- Holds an inductive limit switch on a T-slot aluminium profile at the end of a linear axis.
- Profile: 40 mm face with an 8 mm slot along its middle. M5 slot nuts are available.
- Switch: 50 mm long, 16 wide, 14 high, fixed from above by two M3 x 12 screws 24 mm apart. Their heads bear 8 mm above its base.
- The steel target passes 22 mm above the profile's face. The switch is sure of it up to a gap of 3.2 mm and must not be touched.
- The switching point is set along the slot during commissioning, with the switch in place.
- 48 a year, in a dusty hall.

The height comes first: 22 mm less the 14 mm switch leaves 8. A foot 6 mm thick gives a 2 mm gap, which is safe from contact and well inside 3.2. The M3 screws reach 4 mm into it, so threads in the foot itself hold the switch and no nuts are needed underneath.

The slot screws must be reachable with the switch fitted, so they sit outside it, 74 mm apart. An M5 button head then clears the switch's end by about 7 mm. That makes the foot 90 mm long, and 20 mm wide to carry the 16 mm switch. Two screws in one slot also keep it in line while it slides.

I laser-cut it from aluminium plate, tap the M3 holes in a jig and anodise it.

CAD program (OpenSCAD, mm):

```openscad
// Switch foot.

$fn = 96;

eps = 0.01;

CLEARANCE_5 = 5.5;
TAP = 3;
SWITCH_HOLES = 24;
SWITCH_FOOT_L = 90;
SWITCH_FOOT_W = 20;
SWITCH_FOOT_T = 6;
SWITCH_FOOT_HOLES = 74;
SWITCH_FOOT_R = 3;

// Both sides of the middle, through the whole thickness.
module bore(size, spacing) {
    for (way = [-1, 1])
        translate([way * spacing / 2, 0, -eps])
            cylinder(d = size, h = SWITCH_FOOT_T + 2 * eps);
}

// A rectangle with rounded corners.
module slab(length, width, radius = 2) {
    offset(r = radius)
        square([length - 2 * radius, width - 2 * radius], center = true);
}

difference() {
    linear_extrude(height = SWITCH_FOOT_T)
        slab(SWITCH_FOOT_L, SWITCH_FOOT_W, SWITCH_FOOT_R);
    bore(CLEARANCE_5, SWITCH_FOOT_HOLES);
    bore(TAP, SWITCH_HOLES);
}
```
